- Links a gripper's push rod to the crank of one finger; a second one serves the other finger.
- Datum: the pin in the push rod, 3 mm across. The crank's pin, also 3 mm, is parallel to it and 11 mm away. Both pins are fixed in their own pieces, so this part turns on both.
- Along the pins it has 3.2 mm of room between the rod's tongue and the crank.
- The rod's shoulder lies 3.5 mm behind the rod's pin.
- The rod pushes and pulls with 420 N at most, shared by the two. This part leans up to 5° from the rod's line.
- Slow swinging, within 5° on the rod's pin and about 55° in all on the crank's pin, with no regular greasing; milk splashes and wiping.
- 1,200 a year.

It swings on two hard pins with little grease, so the piece itself should be the bearing. Phosphor bronze does that without bushes, for which there is no room, and it stands up to wet cleaning.

The shape is a flat bar with round ends, laser-cut from 3 mm sheet. That leaves 0.2 mm of side play in the 3.2 mm gap. A laser edge is too rough for a bearing, so both eyes are drilled and reamed in a jig to 3.03 mm, which also holds the 11 mm spacing.

The width is 6.4 mm. The end's radius is then 3.2 mm and clears the rod's shoulder by 0.3 mm as the coupler swings.

Each coupler takes 210 N, or 211 N at 5° of lean. Beside an eye the section is 2 × 1.69 × 3 = 10 mm², so the stress is 21 MPa. The pressure on the pin is 211 / (3 × 3) = 23 MPa, modest for bronze at this slow motion.

The part in CadQuery (millimetres):

```python
"""Coupler. The origin lies midway between the eyes, on the face toward the rod's tongue; the rod's pin is at x = 5.5, and z runs along the pins."""

import cadquery as cq

BUSH_PLAY = 0.03
CRANK_PIN_D = 3
COUPLER_L, COUPLER_W, COUPLER_T = 11, 6.4, 3

coupler = (
    cq.Workplane("XY")
    .slot2D(COUPLER_L + COUPLER_W, COUPLER_W)
    .extrude(COUPLER_T)
    .faces(">Z")
    .workplane(origin=(0, 0, COUPLER_T))
    .pushPoints([(COUPLER_L / 2, 0), (-COUPLER_L / 2, 0)])
    .hole(CRANK_PIN_D + BUSH_PLAY)
)

result = coupler
```
